An action camera rides on the nose of a waterproof quadcopter. This block holds it between the two side plates of the cage. Coordinates in mm: x from the middle plane, y aft from the aircraft's centre, z up from the ground.

- The camera has two fingers, 3 mm thick, 6.4 mm apart between centres, with round ends 15 mm across. An M5 bolt clamps them at y = -31.5, z = 50.
- The side plates start at x = ±9, are 5.5 mm thick, and have 10 mm holes on that bolt's axis.
- Below lies a plate with its top at z = 34. Arm roots stand on it from x = ±8.6 outward, up to z = 39.5.
- Behind is the edge of another plate at y = -21, from z = 39.5 to 42.
- Load: 160 g, centred 40 mm ahead of the bolt, at 62 m/s². That gives 10 N and 0.4 N·m.
- Outdoors and wet, -10 to 40 °C. The maker prints no flexible plastics.
- Yearly need: 1,000.

Slots, bosses and foot point in different directions, and 1,000 a year would hardly repay a mould with slides. I sinter the block from PA12, which is tough and stands water.

Two slots 3.2 mm wide take the camera's fingers. They reach down to z = 42, which is 0.5 mm below the fingers' round ends, so the camera can swing. The fingers' edges are broken to help it in.

Bosses of 9.8 mm fill the plates' holes and carry the camera's 10 N, and the heel's push as well. The bolt passes through them in a 5.2 mm bore.

Round bosses alone would let the block turn. A foot 16.8 mm wide therefore stands between the arm roots on the lower plate. Its heel ends 0.2 mm from the rear plate's edge. Under thrust the camera pulls the nose down and the heel presses aft: 400 N·mm / 9.25 mm = 43 N on 16.8 × 2.5 mm, about 1 MPa. The plate pushes back as hard, so the bosses carry √(43² + 10²) = 44 N: 22 N each on 9.8 × 5.5 mm, about 0.4 MPa.

CAD program (build123d, mm):

```python
"""Finger block. The front action-camera mount. Its bosses lie in the side plates; its foot on the lower plate and its heel against the upper plate keep it from turning."""

import math
from build123d import *

M5_CLEAR = 5.2
FLANGE_NUT_H = 6.8
HUB_H = 7
MOTOR_H = 20.2
ARM_T = 5.5
PLATE_T = 2.5
ARM_Z = FLANGE_NUT_H + HUB_H + MOTOR_H
ARM_TOP = ARM_Z + ARM_T
DECK = ARM_TOP + PLATE_T
CAGE_IN, SIDE_T = 9, 5.5
CAGE_OUT = CAGE_IN + SIDE_T
NOSE = 32.5
BOSS, BOSS_D = (-31.5, 50), 10
FINGER_GAP = 3.2
FINGER_R = 7.5
FINGER_X, FINGER_EDGE = FINGER_GAP, 0.7
LIP_W, HEEL_Y = 16.8, -21.2  # the finger block's foot


def outline(corners):
    """A face from corners (x, y, radius)."""
    points = [Vector(c[0], c[1]) for c in corners]
    ends, edges = [], []
    for k, point in enumerate(points):
        back, on = (points[k - 1] - point).normalized(), (points[(k + 1) % len(points)] - point).normalized()
        half, radius = math.acos(back.dot(on)) / 2, corners[k][2]
        leg = radius / math.tan(half)
        ends.append((point + back * leg, point + on * leg))
        if radius:
            edges.append(Edge.make_three_point_arc(ends[-1][0], point + (back + on).normalized() * (radius / math.sin(half) - radius), ends[-1][1]))
    for k, (start, _) in enumerate(ends):
        assert (start - ends[k - 1][1]).dot(points[k] - points[k - 1]) > 0, f"the radii at {corners[k]} don't fit"
        edges.append(Edge.make_line(ends[k - 1][1], start))
    face = Face(Wire(edges))
    return face if face.normal_at().Z > 0 else -face


def both_sides(half):
    """The corners of a right half, and their mirror images."""
    return [*half, *((-x, y, r) for x, y, r in reversed(half))]


UP = (Align.CENTER, Align.CENTER, Align.MIN)

y, z = BOSS
with BuildPart() as block:
    with BuildSketch(Plane.YZ):
        with Locations(BOSS):
            Circle(FINGER_R)
        add(outline([(-NOSE, ARM_TOP + 0.3, 0), (y + FINGER_R, ARM_TOP + 0.3, 0), (y + FINGER_R, z, 0), (y - 5.5, z - 5, 0)]))
    extrude(amount=CAGE_IN, both=True)
    with Locations((0, (y + FINGER_R - NOSE) / 2, ARM_Z)):
        Box(LIP_W, y + FINGER_R + NOSE, ARM_T + 0.3, align=UP)
    with Locations((0, (y + FINGER_R + HEEL_Y) / 2, ARM_Z)):
        Box(LIP_W, HEEL_Y - y - FINGER_R, DECK - ARM_Z, align=UP)
    with Locations((0, y, z)):
        Cylinder(BOSS_D / 2 - 0.1, 2 * CAGE_OUT, rotation=(0, 90, 0))
        Cylinder(M5_CLEAR / 2, 2 * CAGE_OUT, rotation=(0, 90, 0), mode=Mode.SUBTRACT)
    with Locations(*((x, y, z - FINGER_R - 0.5) for x in (-FINGER_X, FINGER_X))):
        Box(FINGER_GAP, 20, 20, align=UP, mode=Mode.SUBTRACT)
    for x, half in ((-FINGER_X, FINGER_GAP / 2), (FINGER_X, FINGER_GAP / 2), (-CAGE_IN, 0), (CAGE_IN, 0)):
        with BuildSketch(Plane.XY.offset(z)), Locations((x, y + FINGER_R)):
            add(outline(both_sides([(half, -FINGER_EDGE, 0), (half + FINGER_EDGE + 0.2, 0.2, 0)]) if half else [(0, -FINGER_EDGE, 0), *((s * (FINGER_EDGE + 0.2), 0.2, 0) for s in (1, -1))]))
        revolve(axis=Axis((0, y, z), (1, 0, 0)), revolution_arc=225, mode=Mode.SUBTRACT)  # breaks the fingers' edges

result = block.part
```
